The lower cover of a robot is a large, thin moulded skirt, fixed only at its top. Brackets on the base plate must steady its lower edge. Design one.

- The skirt's lower end has an inward flange, 3.5 mm thick, with its underside 61 mm above the base plate. The flange has a round opening of 248 mm radius about the robot's axis.
- The skirt is lowered from above without a view of the brackets, and comes off again for repair. It must not be screwed here.
- The base plate has M4 threads at radius 231 and 220 mm, in line with the bracket.
- A person may push the hem inward with 40 N, all on one bracket. Harder knocks can happen and are not quantified.
- Hands come near it during service.
- Yearly need: 160.

The bracket is a stop that the hem's edge leans on, and also a guide for lowering the skirt. I bend it from 3 mm 5052 sheet, 20 mm wide, and tumble it to take off the sharp edges.

Its upright face stands at radius 247 mm, 1 mm inside the hem's opening, so the skirt drops on freely but can hardly shift. The face runs straight past the flange to about 70 mm. Above that the tip leans inward by 8 mm over 16 mm and catches the edge on its way down.

The foot points inward and has two 4.5 mm holes, 16 and 27 mm behind the face. A push of 40 N at 63 mm height makes 2.5 Nm. At the first hole the section is 15.5 × 3 mm, so the stress is 2,500 / 23 = 108 MPa, below the sheet's yield. A much harder knock may bend it.

The part in CadQuery (millimetres):

```python
"""Hem bracket. Steadies the skirt by the routed edge of its hem; the bent tip leads the skirt on.

X = 0 is the upright face, 247 from the robot's axis, and X points outward; Z = 0 is the base plate's top.
SKIRT_FLOOR and BASE_LOW are heights above the ground.
"""

import math

import cadquery as cq

SKIRT_FLOOR = 106
CLEAR = {2.5: 2.9, 3: 3.4, 4: 4.5, 5: 5.5, 6: 6.6}  # clearance holes
PANEL_T = 3
BASE_LOW, BASE_T = 40, 5
BASE_TOP = BASE_LOW + BASE_T
HEM_W = 20
HEM_FOOT_SCREWS = (-16, -27)

HEM_KNEE = SKIRT_FLOOR + 10 - BASE_TOP

# The tip leans inward by this angle; its end is square to it
lean = math.atan2(8, 16)
mitre = PANEL_T / 2 * math.tan(lean / 2)
tip_x, tip_z = -PANEL_T / 2 - 8, HEM_KNEE + 16
end_x, end_z = PANEL_T / 2 * math.cos(lean), PANEL_T / 2 * math.sin(lean)

body = (
    cq.Workplane("XZ")
    .polyline([
        (-34, 0),
        (0, 0),
        (0, HEM_KNEE + mitre),
        (tip_x + end_x, tip_z + end_z),
        (tip_x - end_x, tip_z - end_z),
        (-PANEL_T, HEM_KNEE - mitre),
        (-PANEL_T, PANEL_T),
        (-34, PANEL_T),
    ])
    .close()
    .extrude(HEM_W / 2, both=True)
)

# Both bends have an inner radius of one thickness
body = body.edges("|Y").filter(lambda e: abs(e.Center().x + PANEL_T) < 0.01).fillet(PANEL_T)
body = body.edges("|Y").filter(lambda e: abs(e.Center().x) < 0.01).fillet(2 * PANEL_T)

holes = (
    cq.Workplane("XY")
    .pushPoints([(x, 0) for x in HEM_FOOT_SCREWS])
    .circle(CLEAR[4] / 2)
    .extrude(PANEL_T)
)

result = body.cut(holes)
```
